This is the cushion of an angled shoulder pad: one leg lies on top of the shoulder, the other behind it. The legs meet at 115 degrees. From the inside corner of the steel behind them, the two backing boards end at 235 mm and 173 mm. Both are 118 mm wide and their front faces are 13 mm off the steel. The cover is 1 mm cloth in three panels: two side panels, and a face strip sewn over them. The side panels' edges lie 36 mm from the middle. Each pad carries up to 1.1 kN. 3,000 a year.

The cushion is one moulded piece over both boards, so no joint falls where the shoulder presses. It is about 61 mm thick. Over the top leg, 1.1 kN gives roughly 0.05 MPa.

The inner corner, where the top of the shoulder meets the back, is rounded by 25 mm so that it does not pinch. The free ends are rounded by about 22 mm and the long edges by 17 mm, which also lets the cloth lie without creases.

The middle 72 mm stands 1 mm proud. There the face strip lies on bare foam, while beside it the strip lies on the side panels, so the step keeps the surface level. Shallow grooves in the sides, up to 1 mm deep, follow the stitching. Cutting these curves from slab would be slow, so it is moulded.

The model, in FreeCAD:

```python
"""Foam."""

from math import cos, radians, sin, tan
import FreeCAD as App
import Part
from FreeCAD import Vector

PLATE = 5
SIDES = (-1, 1)  # right, left
PAD_BEND = 65
PAD_PLATE_R = 1.5 * PLATE
PAD_W, PAD_T, PAD_TOP, PAD_BACK = 120, 75, 236, 174
PAD_EDGE, PAD_NOSE, PAD_CROOK = 18, 22, 25
SEAM_AT, SEAM_R, SEAM_DEEP = 22, 4, 1
CLOTH = 1
SEAM_LAP = 6
BOARD = 12
COVER_W = PAD_W - 2 * PAD_EDGE
PANEL_FROM = COVER_W / 2 - SEAM_LAP


def polar(point, length, angle):
    return (point[0] + length * cos(radians(angle)), point[1] + length * sin(radians(angle)))


def setback(radius, angle):
    return radius * tan(radians(angle / 2))


def top(along, depth):
    return (along, -depth)


def slant(along, depth):
    return polar(polar((0, 0), along, 180 + PAD_BEND), depth, PAD_BEND - 90)


def at(point, y):
    """Point of the side view, placed at y."""
    return Vector(point[0], y, point[1])


def pad_block(inset, back, half_width):
    """The angled pad, smaller by inset on its faces, and starting at the depth back below its plate."""
    t = PAD_T - inset
    knee, crook = top(setback(back, PAD_BEND), back), top(setback(t, PAD_BEND), t)
    noses = [slant(PAD_BACK - inset, t), top(PAD_TOP - inset, t)]
    outline = [knee, slant(PAD_BACK - inset, back), noses[0], crook, noses[1], top(PAD_TOP - inset, back), knee]
    wire = Part.makePolygon([at(p, half_width) for p in outline])
    block = Part.Face(wire).extrude(Vector(0, -2 * half_width, 0))
    for corner, radius in [(knee, max(PAD_PLATE_R + CLOTH - back, 1)), (crook, PAD_CROOK + inset), *[(n, PAD_NOSE - inset) for n in noses]]:
        middle = at(corner, 0)
        edge = min(block.Edges, key=lambda e: e.CenterOfMass.distanceToPoint(middle))
        block = block.makeFillet(radius, [edge])
    return block


def plate_depth(point):
    """Depth of a point below the nearer of the two plates."""
    bend = radians(PAD_BEND)
    return min(-point.z, point.x * sin(bend) - point.z * cos(bend))


def pad_body(inset, back):
    half_width = PAD_W / 2 - inset
    body = pad_block(inset, back, half_width)
    side_edges = [
        e
        for e in body.Edges
        if abs(abs(e.CenterOfMass.y) - half_width) < 1e-4 and plate_depth(e.CenterOfMass) > back + PLATE
    ]
    body = body.makeFillet(PAD_EDGE - inset, side_edges)
    turn, crook = [top(setback(depth, PAD_BEND), depth) for depth in (SEAM_AT, PAD_T - inset)]
    bend_from = setback(SEAM_AT, PAD_BEND) + setback(2 * SEAM_R, PAD_BEND)
    bend_middle = polar(top(bend_from, SEAM_AT + 2 * SEAM_R), 2 * SEAM_R, 90 + PAD_BEND / 2)
    for s in SIDES:
        # stitching along the boards and across the mitre
        y = s * (PAD_W / 2 + SEAM_R - SEAM_DEEP)
        start, bend_start = at(top(PAD_TOP, SEAM_AT), y), at(top(bend_from, SEAM_AT), y)
        bend_end, end = at(slant(bend_from, SEAM_AT), y), at(slant(PAD_BACK, SEAM_AT), y)
        path = Part.Wire([
            Part.LineSegment(start, bend_start).toShape(),
            Part.Arc(bend_start, at(bend_middle, y), bend_end).toShape(),
            Part.LineSegment(bend_end, end).toShape(),
        ])
        profile = Part.Wire([Part.Circle(start, Vector(-1, 0, 0), SEAM_R + inset).toShape()])
        along = path.makePipeShell([profile], True, False)

        y = s * (PAD_W / 2 + SEAM_R - 0.8 * SEAM_DEEP)
        start = at((turn[0] * 1.08, turn[1] * 1.08), y)
        run = at(crook, y) - start
        mitre = Part.makeCylinder(SEAM_R + inset, run.Length, start, run)

        body = body.cut(along).cut(mitre)
    return body


def make_foam():
    return pad_body(CLOTH, CLOTH + BOARD).fuse(pad_block(0, CLOTH + BOARD, PANEL_FROM)).removeSplitter()


result = make_foam()
Part.show(result)
```
